Copper coils are needle-wound straight into a small stator. This part keeps the wire off the steel; one goes in from each end. Heights are from the stack's end face.

- Stack 37.45 mm long, within half a 0.35 mm sheet.
- Eight slots between poles 3.4 mm wide, from 8.8 to 12.3 mm off the axis. Each opens to the bore through a 0.9 mm mouth, where the needle enters.
- Each coil has 20 turns of 0.3 mm wire and builds up 1.6 mm over the pole's end.
- At the rear, a 0.8 mm ring board lies 3.4 mm above the stack. It has two opposite notches 3.3 mm wide, whose floors are 11.5 mm off the axis, and must be located by them.
- The end cap leaves a ring 4.8 mm deep, round inside, 17.1 mm across, and eight-sided outside, 25 mm across flats that face the poles.
- Up to 36 V, with surges to 58 V; about 100 C.
- 4,000 a year.

Eight thin liners and a bobbin in one piece call for moulding, and PA6 fills thin walls and bears the winding's pull.

- Liners are 0.6 mm thick, with 0.05 mm of play to the steel. They are 18.5 mm long, so two of them leave 0.45 mm in the middle and never meet, even in a stack half a sheet short.
- Half a degree of draft takes 0.16 mm a side over that length. Inside and outside lean alike, so the wall stays even.
- The liner's mouth is 2 mm wide at the top and 1.68 at the tip, so there its edges stay behind the 0.9 mm steel mouth by 0.39 mm a side while the liner is centred. With the draft, the tip has 0.21 mm of play to each wall and can shift 0.28 mm sideways; even then 0.11 mm is left for the tolerances of mould and steel. A 1.3 mm mouth would have only 0.04 mm a side in hand and could stand 0.24 mm into the needle's way; one of 1.8 mm would clear it by only 0.01. The bobbin's inner walls still hold the taut wire 0.6 mm off the steel.
- A 0.7 mm bridge covers each pole's end. Walls 3.4 mm high hold the coil ends, which reach 2.3 mm, and carry the board.
- Two tabs, 3 mm wide and 0.8 high, enter the board's notches.

The part in build123d (millimetres):

```python
"""Slot insulator. Eight slot liners hang from a bobbin that takes the coil ends; z = 0 lies on the stack."""

import math
from build123d import *

POLES = 8
POLE_STEP = 360 / POLES
BORE = 16
POLE_W = 3.4
SHOE = 8.8
YOKE = 12.3
SLOT_R = 0.3
LINER, LINER_PLAY, LINER_MOUTH, LINER_DRAFT = 0.6, 0.05, 2, 0.5  # the mouth clears the needle's way even when the drafted tip shifts sideways
LINER_L, BRIDGE_T, RIM_H, TAB_W = 18.5, 0.7, 3.4, 3
JUNCTION_T = 0.8
ON_FLOOR = (Align.CENTER, Align.CENTER, Align.MIN)


def turned(corners, angle):
    c, s = math.cos(math.radians(angle)), math.sin(math.radians(angle))
    return [(x * c - y * s, x * s + y * c, r) for x, y, r in corners]


def all_round(corners, count):
    return [p for k in range(count) for p in turned(corners, 360 * k / count)]


def box_outline(x0, y0, x1, y1, r):
    return [(x0, y0, r), (x1, y0, r), (x1, y1, r), (x0, y1, r)]


def octagon(flat, r=0):
    return all_round([(flat, flat * math.tan(math.radians(POLE_STEP / 2)), r)], POLES)


def slot_outline(inset=0):
    """The winding slot between the pole on +X and the next one."""
    lean = math.tan(math.radians(POLE_STEP / 2))
    shoe, yoke, side = SHOE + inset, YOKE - inset, POLE_W / 2 + inset
    half = [(shoe, side, SLOT_R), (yoke, side, SLOT_R)]
    return [(shoe, shoe * lean, 0), *half, (yoke, yoke * lean, SLOT_R), *turned([(x, -y, r) for x, y, r in reversed(half)], POLE_STEP)]


def shape(corners, z=0):
    """The face inside an outline, at a height."""
    points = [Vector(x, y, z) for x, y, _ in corners]
    arcs = []
    for before, here, after, (_, _, r) in zip(points[-1:] + points, points, points[1:] + points[:1], corners):
        a, b = (before - here).normalized(), (after - here).normalized()
        half = math.acos(a.dot(b)) / 2
        arcs.append((here + a * r / math.tan(half), here + (a + b).normalized() * (r / math.sin(half) - r), here + b * r / math.tan(half), r))
    edges = []
    for (start, middle, end, r), following in zip(arcs, arcs[1:] + arcs[:1]):
        if r:
            edges.append(Edge.make_three_point_arc(start, middle, end))
        if (following[0] - end).length > 1e-6:
            edges.append(Edge.make_line(end, following[0]))
    face = Face(Wire(edges))
    return face if face.normal_at().Z > 0 else -face


def slope(degrees):
    return math.tan(math.radians(degrees))


def mouth_outline(width, reach):
    return turned(box_outline(BORE / 2 - 1, -width / 2, reach, width / 2, 0), POLE_STEP / 2)


def liner_taper(inset):
    """A slot's section less inset, narrowing with draft from the stack's face to the liner's tip."""
    return Solid.make_loft([shape(slot_outline(inset + depth * slope(LINER_DRAFT)), -depth).outer_wire() for depth in (0, LINER_L)], True)


inner, outer, narrow = SHOE + LINER_PLAY, YOKE - LINER_PLAY, 2 * LINER_L * slope(LINER_DRAFT)
mouth = Solid.make_loft([shape(mouth_outline(w, SHOE + 2), z).outer_wire() for w, z in ((LINER_MOUTH, 0), (LINER_MOUTH - narrow, -LINER_L))], True)
skin, room = liner_taper(LINER_PLAY), liner_taper(LINER_PLAY + LINER)
with BuildPart() as insulator:
    with BuildSketch():
        add(shape(octagon(outer, SLOT_R)))
        add(shape(octagon(inner)), mode=Mode.SUBTRACT)
    extrude(amount=RIM_H)
    with BuildSketch(Plane.XY.offset(BRIDGE_T)):
        add(shape(octagon(outer - LINER, SLOT_R)))
        add(shape(octagon(inner + LINER)), mode=Mode.SUBTRACT)
    extrude(amount=RIM_H, mode=Mode.SUBTRACT)
    fillet(insulator.edges().filter_by_position(Axis.Z, BRIDGE_T, BRIDGE_T), 0.2)
    with BuildSketch(), PolarLocations(0, POLES):
        add(shape(slot_outline(LINER_PLAY + LINER)))
        add(shape(mouth_outline(LINER_MOUTH, SHOE + 2)))
    extrude(amount=RIM_H, mode=Mode.SUBTRACT)
    with PolarLocations(0, POLES):
        add(skin - room - mouth)
    with Locations((0, 0, RIM_H)), PolarLocations(outer - LINER / 2, 2):
        Box(LINER, TAB_W, JUNCTION_T, align=ON_FLOOR)  # tabs that locate the junction board

result = insulator.part
```
